Four of these hold a drone's instrument tray above its power board.

Datum: the top of the deck.
- Below: the deck is 1.5 mm thick with a 4.5 mm hole. Under it stands a hexagon spacer with an M4 thread, which must be drawn tight to the deck by this part.
- Above: a rubber damper 10 mm high, with an M4 stud 8 mm long pointing down. The tray rests on the damper.
- The power board's lid, with its screw heads, reaches 35 mm above the deck. The tray's underside must clear it by at least 5 mm, but should sit low.
- The tray and its instruments weigh about 0.5 kg.
- Access for tightening is from the side and above, before the tray is on.
- 800 a year.

With a 10 mm damper on top, the clearance asks for at least 30 mm. I make the pillar 32 mm high, which puts the tray 42 mm above the deck and 7 mm over the screw heads.

It is turned from 6061 bar, 8 mm across, in one clamping for the most part. The load is a few newtons, so strength does not decide the diameter; the M4 thread and a proper seat on the deck do.

The lower end is an M4 stud, 11 mm long. After the 1.5 mm deck, 9.5 mm enters the spacer, so pillar and spacer clamp the deck between them without a separate screw. The upper end is tapped 10 mm deep for the damper's 8 mm stud.

A round pillar offers a spanner nothing, so a 3 mm cross hole, a third of the way up, takes a tommy bar. It lies well below the end of the tapped hole.

The model, in build123d:

```python
"""Tray pillar. Its stud holds the upper deck to a spacer"""

from build123d import *

PITCH = {3: 0.5, 4: 0.7, 5: 0.8, 6: 1, 8: 1.25, 10: 1}  # the M10 is fine
SPACER_D = 8
PILLAR_H = 32
HIGH = (Align.CENTER, Align.CENTER, Align.MAX)


def outline(corners, plane=Plane.XY):
    """A closed sketch through corners (u, v) or (u, v, radius)."""
    with BuildSketch(plane) as sketch:
        Polygon(*[c[:2] for c in corners], align=None)
        for u, v, radius in (c for c in corners if len(c) > 2):
            fillet(sketch.vertices().sort_by_distance((u, v, 0))[0], radius)
    return sketch.sketch


def section(profile):
    """A half section (radius, z) to revolve about z."""
    return outline(profile, Plane.XZ)


def drilled_depth(size, depth):
    return depth + 2 * PITCH[size]


def blind_thread(size, depth):
    """The room of a blind tapped hole that runs down from z = 0."""
    with BuildPart() as room:
        Cylinder(size / 2, depth, align=HIGH)
        Cylinder((size - PITCH[size]) / 2, drilled_depth(size, depth), align=HIGH)
    return room.part


def solid_of(profile):
    """A half section closed along the axis."""
    return section([(0, profile[0][1]), *profile, (0, profile[-1][1])])


PILLAR_STUD, PILLAR_TAP = 11, 10
PILLAR_OUTSIDE = [(1.5, -PILLAR_STUD), (2, 0.5 - PILLAR_STUD), (2, 0), (SPACER_D / 2, 0), (SPACER_D / 2, PILLAR_H)]

thread = blind_thread(4, PILLAR_TAP)
with BuildPart() as pillar:
    revolve(solid_of(PILLAR_OUTSIDE), Axis.Z)
    with Locations((0, 0, PILLAR_H)):
        add(thread, mode=Mode.SUBTRACT)
    with Locations((0, 0, PILLAR_H / 3)):  # for a tommy bar
        Cylinder(1.5, SPACER_D + 2, rotation=(90, 0, 0), mode=Mode.SUBTRACT)

result = pillar.part
```
